In a coffee kiosk, paper cups drop one at a time from a dispenser into a robot's hand. This part holds the dispenser on a sheet-steel partition, and holds the sensor that sees whether a cup hangs ready.

- Datum: the cups' vertical axis, and the dispenser's underside at z 0.
- Partition face: 107.5 from the axis. M5 screws go through it at z −55, 50 either side of the axis.
- Dispenser: 130 across, with a gear motor that reaches 112 from the axis on one side, along the partition; four M4 threads on a 110 mm circle, at 45° to the partition.
- Cups: 80 across the rim, falling through the shelf. The next one hangs in the dispenser, down to z −81.
- Sensor: M12 barrel on the side away from the partition, level, at z −45, its face 69 from the axis. A glass door stands 133 from the axis.
- Load: 2 kg of dispenser and cups, plus 100 N from a hand during refilling.
- Dry, food area. 120 a year.

The hand's 100 N matters more than the cups. With the dispenser's weight it makes 120 N at 107.5 mm from the partition, or 12.9 N m. Beside the screw holes 129 mm of width is left, 3 mm thick, with a section modulus of 129 × 3² / 6 = 194 mm³, so the stress is about 67 N/mm². Mild steel bears that without a gusset.

One piece of DC01 is laser cut and bent twice into an upside-down U. The leg at the partition is 80 mm long and bears on it 25 mm below the screws, so each screw is pulled with 12.9 / 0.025 / 2 = 258 N. The top has a 90 mm hole, 5 mm clear of the cup's rim all round. The outer leg is 62 mm long and carries the sensor in a 12.3 mm hole; its nuts set the gap. It looks at the cup that hangs ready, and so tells when the dispenser is empty. It can't tell whether a cup has reached the hand, where the rim lies at z −103; the hand's jaws must tell that, as each closes 3 mm further without a cup. Powder coating keeps it easy to wipe.

The part in CadQuery (millimetres):

```python
"""Cup shelf, drawn at its place in the kiosk: the cups' axis is at x -355, y 160, the dispenser's underside at z 1218, and the partition toward +x."""

import cadquery as cq

SHEET, PLATE = 1.5, 6
PARTITION_X = -246
STATION_Y = 160  # of the cups' axis
CUPS_X, SHELF_Z, COLUMN_D = -355, 1218, 90
SHELF_T = 3
SHELF_W = 140
SHELF_DROP = 80
DROPPER_PCD = 110
SHELF_SCREWS = [(STATION_Y + s * 50, SHELF_Z - 55) for s in (-1, 1)]
CLEAR = {4: 4.5, 5: 5.5}

SHELF_EDGE = CUPS_X - 77
SHELF_SENSOR = (STATION_Y, SHELF_Z - 45)


def make_cup_shelf():
    wall = PARTITION_X - SHEET
    shelf = (
        cq.Workplane("XZ", origin=(0, STATION_Y + SHELF_W / 2, 0))
        .polyline([
            (wall, SHELF_Z - SHELF_DROP),
            (wall, SHELF_Z),
            (SHELF_EDGE, SHELF_Z),
            (SHELF_EDGE, SHELF_Z - 62),
            (SHELF_EDGE + SHELF_T, SHELF_Z - 62),
            (SHELF_EDGE + SHELF_T, SHELF_Z - SHELF_T),
            (wall - SHELF_T, SHELF_Z - SHELF_T),
            (wall - SHELF_T, SHELF_Z - SHELF_DROP),
        ])
        .close()
        .extrude(SHELF_W)
    )
    # bends: inside, then outside
    shelf = shelf.edges("|Y").edges(">>Z[-2]").fillet(SHELF_T)
    shelf = shelf.faces(">Z").edges("|Y").fillet(2 * SHELF_T)

    # column of cups and the dropper's screws
    top = cq.Workplane("XY", origin=(CUPS_X, STATION_Y, SHELF_Z))
    shelf = shelf.copyWorkplane(top).hole(COLUMN_D, 2 * PLATE)
    shelf = shelf.copyWorkplane(top).polarArray(DROPPER_PCD / 2, 45, 360, 4).hole(CLEAR[4], 2 * PLATE)

    # screws to the partition
    shelf = (
        shelf.copyWorkplane(cq.Workplane("YZ", origin=(wall, 0, 0)))
        .pushPoints(SHELF_SCREWS)
        .hole(CLEAR[5], 2 * PLATE)
    )

    # sensor in the front lip
    return (
        shelf.copyWorkplane(cq.Workplane("YZ", origin=(SHELF_EDGE, 0, 0)))
        .pushPoints([SHELF_SENSOR])
        .circle(12.3 / 2)
        .cutBlind(2 * PLATE)
    )


result = make_cup_shelf()
```
